Turned by hand, this nut locks the angle of a phone holder by squeezing four plastic fingers onto a 15 mm ball. With the ball's centre as datum, the fingers are 18 mm across there and taper to 16.6 mm at their ends, 2 mm further on. Behind the datum, from 2.2 to 8.2 mm, they carry a right-hand trapezoidal thread: 20 mm over the crests, which are 0.5 mm wide, 18.1 mm at the root, pitch 2 mm, flanks at 23°. A solid collar begins 9.4 mm behind. The ball sits on a 7 mm neck that must swing 25° every way, and the nut is put on over the ball. About 135 N along the axis is enough. Unscrewing moulds are not available. 200,000 a year.

A full internal thread would need an unscrewing core. Three lugs, each spanning 55°, follow the helix instead and together act as one interrupted turn. Above each lug the nut is open, so the cavity reaches down to the lug's upper flank while the core forms the lower one. The mould opens straight.

Between these windows three parts of a cone remain, at the fingers' own taper, and press them inward. The mouth is 15.4 mm, which lets the ball through in assembly and gives the neck room to swing.

The nut is ABS, 12.2 mm long and 25 mm across, or 27 mm over its ten ribs for the fingertips. When tight it still has more than 1 mm to go before the collar, which allows for wear and moulding spread.

CAD program (CadQuery, mm):

```python
"""Collet nut. Three lugs make one turn of its thread; between them, its cone closes the socket's fingers on the ball.

The origin is on the axis at the nut's open end, 8 mm behind the ball's centre when tight; z points to the fingers' ends.
SOCKET_L, THREAD_AT, COLLET_AT and FINGER_CONE count from a plane 13 mm behind the ball's centre.
"""

import cadquery as cq
from math import asin, cos, radians, sin, tan

DRAFT = 1
SWIVEL_D = 15
SOCKET_M = 20
SOCKET_PITCH = 2
SOCKET_ROOT = 18.1
SOCKET_L = 15
THREAD_AT = 4.8
THREAD_CREST = 0.5
THREAD_FLANK = 23
COLLET_D, COLLET_L, COLLET_RIBS, COLLET_LUGS, LUG_ANGLE = 25, 12.2, 10, (60, 180, 300), 55
COLLET_AT, COLLET_BORE, COLLET_MOUTH = 5, SOCKET_M + 0.4, SWIVEL_D + 0.4  # tight, it has 1.2 mm of thread and cone to spare


def slope(angle):
    return tan(radians(angle))


def turned(*outline):
    """An outline of (radius, height), revolved about z."""
    return cq.Workplane("XZ").polyline(outline).close().revolve(360, (0, 0, 0), (0, 1, 0))


FINGER_CONE = [(SOCKET_M / 2 - 1, SOCKET_L - 2), (SOCKET_M / 2 - 1.7, SOCKET_L)]


def thread_ridge(foot, crest, width, z, turns):
    """A right-hand ridge from radius foot to radius crest, where it is so wide; it starts on +x at height z."""
    root = width + 2 * abs(crest - foot) * slope(THREAD_FLANK)
    path = cq.Wire.makeHelix(SOCKET_PITCH, turns * SOCKET_PITCH, foot, center=cq.Vector(0, 0, z))
    return (
        cq.Workplane("XZ")
        .polyline([(foot, z - root / 2), (crest, z - width / 2), (crest, z + width / 2), (foot, z + root / 2)])
        .close()
        .sweep(path, isFrenet=True)
    )


def lug_height(angle):
    """Where the socket's groove lies in the nut."""
    return THREAD_AT - COLLET_AT + (0.5 + angle / 360) * SOCKET_PITCH


def window_outline(plane, grow):
    """A sector of a ring about +x, with all its sides moved outward by grow."""
    inner, outer = COLLET_MOUTH / 2 - 1 - grow, COLLET_BORE / 2 + 0.15 + grow
    half = radians(LUG_ANGLE / 2 + 1)
    (x0, y0), (x1, y1) = [
        (radius * cos(half + asin(grow / radius)), radius * sin(half + asin(grow / radius)))
        for radius in (inner, outer)
    ]
    return (
        plane.moveTo(x0, -y0)
        .lineTo(x1, -y1)
        .threePointArc((outer, 0), (x1, y1))
        .lineTo(x0, y0)
        .threePointArc((inner, 0), (x0, -y0))
        .close()
    )


def lug_window(angle):
    """The nut is open over each lug, so that both of its flanks are moulded without an unscrewing core."""
    floor = window_outline(cq.Workplane("XY", origin=(0, 0, lug_height(angle))), 0)
    window = window_outline(floor.workplane(offset=COLLET_L), COLLET_L * slope(DRAFT)).loft()
    return window.rotate((0, 0, 0), (0, 0, 1), angle)


r, bore, crest = COLLET_D / 2, COLLET_BORE / 2, SOCKET_ROOT / 2 + 0.15
(r0, z0), (r1, z1) = FINGER_CONE
cone = [(x, z0 + (r0 - x) * (z1 - z0) / (r0 - r1) - COLLET_AT) for x in (COLLET_MOUTH / 2, crest)]
groove, backlash = SOCKET_PITCH - THREAD_CREST - (SOCKET_M - 2 * crest) * slope(THREAD_FLANK), 0.2

grip = cq.Sketch().circle(r).parray(r - 0.3, 0, 360, COLLET_RIBS).circle(1.4).reset().clean()
nut = cq.Workplane("XY").placeSketch(grip).extrude(COLLET_L, taper=DRAFT)
nut = nut.intersect(
    turned((r + 2, 0), (r + 2, COLLET_L - 4), (r - 0.9, COLLET_L), (COLLET_MOUTH / 2, COLLET_L), *cone, (bore, cone[1][1]), (bore + 0.1, 0))
)
for angle in COLLET_LUGS:
    nut = nut.cut(lug_window(angle))
for start in (angle - LUG_ANGLE / 2 for angle in COLLET_LUGS):
    ridge = thread_ridge(bore + 0.4, crest, groove - backlash, lug_height(start) + backlash / 2 - 0.02, LUG_ANGLE / 360)
    nut = nut.union(ridge.rotate((0, 0, 0), (0, 0, 1), start))

result = nut
```
